- Carries a lift cylinder between two vertical guide rods, and can be re-clamped at any height by hand.
- Datum: cylinder axis, underside z = 0.
- Rods: 20 mm, hardened, at y = ±88. Each stands in a post's channel, 42 mm wide, with its floor at y = ±108 and its edges at y = ±86. The posts are 50 mm wide.
- Cylinder: nose thread M24 x 2, 20 mm long, entering from above with an 8 mm lock nut.
- Up-stop absorber: M14 x 1.5, at y = 44, pointing down.
- Clamping: M6, reached from +x; hand force gives about 3 kN.
- Load: 483 N up or down at the cylinder.
- 300 robots a year, one in each.

A setter has to free and lock this part at the press, so both ends are split clamps. It is milled from 18 mm 6061 plate, which leaves 12 mm of the cylinder's nose thread in the metal.

The ends are 36 mm wide and rounded, clearing the posts by 3 mm at the sides and 2 mm behind. An L-shaped slit frees one jaw at each rod, and the eye's outer wall acts as the hinge. The M6 screws cross at y = ±72, clear of the post edges. There the lever about the hinge roughly doubles their pull, so 3 kN holds about 1.5 kN on each rod, against 483 N for both.

The middle widens to 44 mm round the nose thread. Bending there is 21 N m, or about 20 N/mm². The clamp bores are 20.05 mm, to slide when loose.

The part in build123d (millimetres):

```python
"""Bridge."""

from collections import namedtuple
from build123d import *

X = Vector(1, 0, 0)
Z = Vector(0, 0, 1)
STANDING = (Align.CENTER, Align.CENTER, Align.MIN)
G18 = 9.73
CLEARANCE = {3: 3.4, 4: 4.5, 5: 5.5, 6: 6.6, 8: 9, 10: 11}  # ISO 273 medium
LEAD_IN = 0.5  # chamfer at the mouth of a seat
ROD_D = 20
ROD_Y = 88
CLAMP_HIGH = 18
CLAMP_HALF = 18
BRIDGE_BOSS = 22
CLAMP_Y = 72
SLIT_WIDE = 3.2
SLIT_END = 64
CLAMP_BORE = ROD_D + 0.05  # it slides on the rod when the M6 screw is loose
UP_STOP_Y = 44
Air = namedtuple("Air", "bore stroke tube cap cap_long length nose nose_pitch nose_long rod neck thread thread_long port")
LIFT_AIR = Air(32, 80, 34, 37, 24, 165, 24, 2, 20, 12, 2, 10, 20, G18)
Absorber = namedtuple("Absorber", "thread length stroke cap cap_long rod")
SHORT_ABSORBER = Absorber(14, 58, 10, 12, 6, 4)


def facing(at, way, across=None):
    """A place whose z points along way."""
    return Plane(Vector(at), x_dir=across, z_dir=way).location


def boss(d, at, way, length, mode=Mode.ADD):
    with Locations(facing(at, way)):
        Cylinder(d / 2, length, align=STANDING, mode=mode)


def bore(d, at, way, depth, lead_in=0):
    """A flat-bottomed or through hole."""
    boss(d, at, way, depth, Mode.SUBTRACT)
    if lead_in:
        with Locations(facing(at, way)):
            Cone(d / 2 + lead_in, d / 2, lead_in, align=STANDING, mode=Mode.SUBTRACT)


def rod_clamp(side):
    """A clamp round the guide rod on that side: an L-shaped slit frees one jaw, and the eye's outer wall is its hinge."""
    bore(CLAMP_BORE, (0, side * ROD_Y, CLAMP_HIGH), -Z, CLAMP_HIGH, LEAD_IN)
    knee = Vector(0, side * SLIT_END)
    with BuildSketch(mode=Mode.PRIVATE) as slit:
        for end in (Vector(0, side * ROD_Y), knee + X * 2 * CLAMP_HALF):
            SlotCenterPoint((knee + end) / 2, end, SLIT_WIDE)
    extrude(slit.sketch, CLAMP_HIGH, mode=Mode.SUBTRACT)
    bore(CLEARANCE[6], (CLAMP_HALF, side * CLAMP_Y, CLAMP_HIGH / 2), -X, CLAMP_HALF)
    bore(6, (0, side * CLAMP_Y, CLAMP_HIGH / 2), -X, CLAMP_HALF)


with BuildPart() as bridge:
    with BuildSketch() as plan:
        SlotCenterToCenter(2 * ROD_Y, 2 * CLAMP_HALF, rotation=90)
        Circle(BRIDGE_BOSS)
        fillet(plan.vertices().filter_by(lambda v: 1 < abs(v.Y) < BRIDGE_BOSS), 10)
    extrude(amount=CLAMP_HIGH)
    bore(LIFT_AIR.nose, (0, 0, CLAMP_HIGH), -Z, CLAMP_HIGH)
    bore(SHORT_ABSORBER.thread, (0, UP_STOP_Y, CLAMP_HIGH), -Z, CLAMP_HIGH)
    for side in (-1, 1):
        rod_clamp(side)

result = bridge.part
```
